To imitate narrowed airways, an instructor turns this valve core by hand, choosing among several breathing resistances from under 10 to over 40 cmH2O at 1 l/s. It turns in an 18 mm bore, 36 mm deep and open to the lung at the far end through a 12 mm passage. With the bore's open end as datum, air enters from one side through a 14 mm opening centred at 24 mm, and an M3 set screw reaches in at 5.5 mm to keep the core from sliding out. Air must not leak past to the hand side, and the chosen setting must be visible and stay put. Needed: 2,000 a year.

Fixed orifices repeat better than a needle valve, so the core is a hollow plug with four holes, each turned to the inlet in its turn. Brass turns and drills cleanly to a close fit: 17.94 mm in the 18 mm bore.

The holes are 8, 5.6, 4.8 and 4.3 mm. With a flow factor of 0.75 they drop about 4, 18, 33 and 52 cmH2O at 1 l/s, to be confirmed on a flow bench. At 90° apart, even the 8 mm hole keeps about 2 mm of land from the 14 mm inlet, so only one is open. A 12 mm bore leads on to the lung.

One groove takes the set screw's tip. A second, 14.7 mm across, holds a 2 mm O-ring, which seals the hand side and gives the friction that keeps the setting. A 12 mm stem carries a 25 mm knob with four dimples of different size. The one facing the inlet shows the hole in use.

The part in build123d (millimetres):

```python
"""Selector plug. A hollow plug with four orifices; the knob turns one of them to the inlet."""

import math
from build123d import *

PLUG_D = 18
PLUG_L = 36
PLUG_BORE = 12
INLET_AT = 24
STEM_D, STEM_L, KNOB_D, KNOB_L = 12, 27, 25, 7
SEAL_AT, KEEP_AT = 12, 5.5
ORIFICES, MARK_DEPTH = [4.8, 4.3, 8, 5.6], 1  # about 33, 52, 4 and 18 cmH2O at 1 l/s
MARKS = [2.5, 2, 4, 3]  # a dimple in the knob for each: the one that faces the inlet is in use


def outline(corners):
    """A face from corners (u, v) or (u, v, radius)."""
    edges, ends = [], []
    for before, here, after in zip(corners[-1:] + corners[:-1], corners, corners[1:] + corners[:1]):
        p = Vector(here[:2])
        a, b = (Vector(before[:2]) - p).normalized(), (Vector(after[:2]) - p).normalized()
        radius, half = here[2] if len(here) > 2 else 0, math.acos(max(min(a.dot(b), 1), -1)) / 2
        reach = radius / math.tan(half)
        ends.append((p + a * reach, p + b * reach))
        if radius:
            edges.append(Edge.make_three_point_arc(ends[-1][0], p + (a + b).normalized() * (radius / math.sin(half) - radius), ends[-1][1]))
    edges += [Edge.make_line(a[1], b[0]) for a, b in zip(ends, ends[1:] + ends[:1]) if (a[1] - b[0]).length > 1e-6]
    face = Face(Wire(edges))
    return face if face.normal_at().Z > 0 else -face


def rod(start, way, length, d, draft=0):
    """A round bar from a point along a way; with draft it narrows toward its end."""
    plane = Plane(origin=start, z_dir=way)
    return Solid.make_cone(d / 2, d / 2 - length * math.tan(math.radians(draft)), length, plane) if draft else Solid.make_cylinder(d / 2, length, plane)


def turned(profile):
    """A body of revolution about z, from corners (r, z)."""
    with BuildPart() as solid:
        with BuildSketch(Plane.XZ):
            add(outline(profile))
        revolve(axis=Axis.Z)
    return solid.part


def polar(centre, radius, angle):
    return centre[0] + radius * math.cos(math.radians(angle)), centre[1] + radius * math.sin(math.radians(angle))


def slope(degrees):
    return math.tan(math.radians(degrees))


PLUG_R = PLUG_D / 2 - 0.03
PLUG_GROOVES = [(KEEP_AT - 1.6, 3.15, PLUG_D - 3.6), (SEAL_AT - 1.3, 2.65, PLUG_D - 3.3)]  # for the set screw and the O-ring

knob = -STEM_L - KNOB_L
with BuildPart() as plug:
    add(turned([(0, knob), (KNOB_D / 2 - 0.8, knob), (KNOB_D / 2, knob + 0.8), (KNOB_D / 2, -STEM_L), (STEM_D / 2, -STEM_L), (STEM_D / 2, 0), (PLUG_R, 0), (PLUG_R, PLUG_L - 0.6), (PLUG_R - 0.6, PLUG_L),
                (PLUG_BORE / 2, PLUG_L), (PLUG_BORE / 2, INLET_AT - 6), (0, INLET_AT - 6 - PLUG_BORE / 2 / slope(59))]))
    add([turned([(d / 2, at), (PLUG_D, at), (PLUG_D, at + width), (d / 2, at + width)]) for at, width, d in PLUG_GROOVES], mode=Mode.SUBTRACT)
    add([rod((0, 0, INLET_AT), (*polar((0, 0), 1, 90 + 90 * k), 0), PLUG_D, d) for k, d in enumerate(ORIFICES)], mode=Mode.SUBTRACT)
    for k, d in enumerate(MARKS):
        dimple = turned([(0, -MARK_DEPTH - d / 2 / slope(59)), (d / 2, -MARK_DEPTH), (d / 2, 1), (0, 1)])
        add(dimple.moved(Rot(0, 0, 90 + 90 * k) * Pos(KNOB_D / 2, 0, -STEM_L - KNOB_L / 2) * Rot(0, 90, 0)), mode=Mode.SUBTRACT)

result = plug.part
```
